Electronics for a robot's arm ride on the lower arm, between its two side frames. Design the box's body; its end plates and lid are separate. 25 a year.

Datum: the line of the mounting screws, on top of a steel seat.
- The seat is 44 mm wide along the arm, from 20 mm behind the datum to 24 mm ahead, with two M6 threads 116 mm either side of the middle.
- The frames are 270 mm apart. A cross tube ends 50 mm behind the datum.
- The circuit board is 226 × 80 mm, on four M3 standoffs 188 × 68 mm apart and 10 mm long, floor included. The standoffs stand evenly about the middle; the board reaches 126 mm to the left of it and 100 mm to the right. Plugs and wires need 42 mm above it.
- Behind enters one cable with an M16 gland. Ahead leave one M16 and three M12; one M12 leaves downward.
- The lid slips over the top and is held by M4 screws from front and back.
- Rain and washing. The arm swings from 9° to 109° above level, front end up, and condensation must drain, through an M12 breather plug with a 17 mm hexagon outside and a lock nut inside.

A trough with two bends gives floor, front and back in one piece, and leaves only the ends to weld. I use 2 mm 5052, which folds tightly, welds and weighs little on a moving arm.

It is 268 mm wide, 1 mm clear of each frame. It runs from 42 mm behind the datum to 60 mm ahead, which misses the cross tube and leaves 9 mm before and behind the board. Walls 64 mm high hold board, plugs and wires.

Gland holes are plain, 16.5 mm and 12.5 mm, with lock nuts inside, since 2 mm gives only 1.3 turns of a 1.5 mm thread. For the same reason the lid's M4 screws go into clinched nuts, two in each long wall. This box is 102 mm outside from front to back. The lid as drawn is just 102 mm inside, and once painted it won't slip on. I therefore ask the lid's designer to fold it to 103 mm inside, which leaves 0.5 mm at front and back for paint and folding.

Until the arm passes the vertical, the floor's rear edge is lowest, so the drain hole is there, 13 mm from the back. Its plug is tightened with a flat of the hexagon toward the seat, 0.5 mm clear; a corner would strike it. The two mounting screws go down through the floor before the board is fitted, as one of them lies under it. The blank is laser-cut; small gland holes and drain are drilled.

The model, in build123d:

```python
"""Junction box. x runs across the arm, y along it to the front and z up, from the arm's shoulder pivot; the brief's datum lies at y = 258, z = 72."""

from math import acos, atan2, cos, degrees, radians, sin, tan
from build123d import *

def polar(r, angle, centre=(0, 0)):
    return centre[0] + r * cos(radians(angle)), centre[1] + r * sin(radians(angle))


TRUNK_GLAND = (96, -410)
CLINCH_HOLE = {4: 5.4, 6: 8.75, 8: 10.5}
BOX_HALF = 134
BOX_U = (216, 318)
BOX_V = (72, 138)
BOX_T = 2
LID_GAP = 2
BOX_MID = sum(BOX_U) / 2
BOX_GLAND_V, BOX_BUNDLE_X, BOX_GLANDS_X, BOX_FLOOR_GLAND = 104, -97, (-50, 48, -120), (116, 298)
BOX_SCREWS = [(-116, 258), (116, 258)]
BOX_DRAIN = (116, 229)
LID_SCREWS = [(-122, 128), (122, 128)]
ARM_BOARD_HOLES = (188, 68)


def at_x(x):
    """Sketch plane (y, z), facing right."""
    return Plane.YZ.offset(x)


def at_y(y):
    """Sketch plane (x, z), facing the rear."""
    return Plane.XZ.offset(-y)


def at_z(z):
    return Plane.XY.offset(z)


def grid(w, h, centre=(0, 0)):
    return [(centre[0] + a * w / 2, centre[1] + b * h / 2) for a in (-1, 1) for b in (-1, 1)]


def rounded_path(corners, radii, closed):
    """Lines through the corners, with an arc at each corner that has a radius."""
    spans = []
    for k, (p, r) in enumerate(zip(corners, radii)):
        if not r:
            spans.append((p, None, p))
            continue
        a, b = (corners[k - 1] - p).normalized(), (corners[(k + 1) % len(corners)] - p).normalized()
        half = acos(a.dot(b)) / 2
        spans.append((p + a * (r / tan(half)), p + (a + b).normalized() * (r / sin(half) - r), p + b * (r / tan(half))))
    edges = []
    for k, (start, middle, end) in enumerate(spans):
        if middle is not None:
            edges.append(Edge.make_three_point_arc(start, middle, end))
        onward = spans[(k + 1) % len(spans)][0]
        if (closed or k + 1 < len(spans)) and (onward - end).length > 1e-6:
            edges.append(Edge.make_line(end, onward))
    return Wire(edges)


def outline(points):
    """A sketch from corners (a, b) or (a, b, radius)."""
    return Face(rounded_path([Vector(*p[:2]) for p in points], [p[2] if len(p) > 2 else 0 for p in points], True))


def pad(plane, points, depth, mode=Mode.ADD):
    return extrude(plane * outline(points), depth, dir=plane.z_dir, mode=mode)


def bosses(plane, d, height, spots=((0, 0),), mode=Mode.ADD):
    extrude([plane * (Pos(*s) * Face(Wire.make_circle(d / 2))) for s in spots], height, dir=plane.z_dir, mode=mode)


def holes(plane, d, depth, spots=((0, 0),)):
    bosses(plane, d, -depth, spots, Mode.SUBTRACT)


def folded(plane, line, t, r, width):
    """Sheet that lies to the right of the line, with inside radius r at each fold."""
    ways = [degrees(atan2(b[1] - a[1], b[0] - a[0])) for a, b in zip(line, line[1:])]
    near, far = [], []
    for p, before, after in zip(line, ways[:1] + ways, ways + ways[-1:]):
        turn = (after - before + 180) % 360 - 180
        near.append((*p, turn and (r if turn > 0 else r + t)))
        far.append((*polar(t / cos(radians(turn / 2)), before + turn / 2 - 90, p), turn and (r + t if turn > 0 else r)))
    pad(plane, near + far[::-1], width)


(rear, front), (floor, top) = BOX_U, BOX_V
inside = at_z(floor + BOX_T)
with BuildPart() as p:
    folded(at_x(-BOX_HALF), [(front, top - LID_GAP), (front, floor), (rear, floor), (rear, top - LID_GAP)], BOX_T, BOX_T, 2 * BOX_HALF)
    holes(at_y(rear), CLINCH_HOLE[4], front - rear, LID_SCREWS)
    holes(at_y(rear), 16.5, BOX_T, [(TRUNK_GLAND[0], BOX_GLAND_V)])
    holes(at_y(front - BOX_T), 16.5, BOX_T, [(BOX_BUNDLE_X, BOX_GLAND_V)])
    holes(at_y(front - BOX_T), 12.5, BOX_T, [(x, BOX_GLAND_V) for x in BOX_GLANDS_X])
    holes(inside, 12.5, BOX_T, [BOX_FLOOR_GLAND, BOX_DRAIN])
    holes(inside, 6.6, BOX_T, BOX_SCREWS)
    holes(inside, 4.2, BOX_T, grid(*ARM_BOARD_HOLES, (0, BOX_MID)))

result = p.part
```
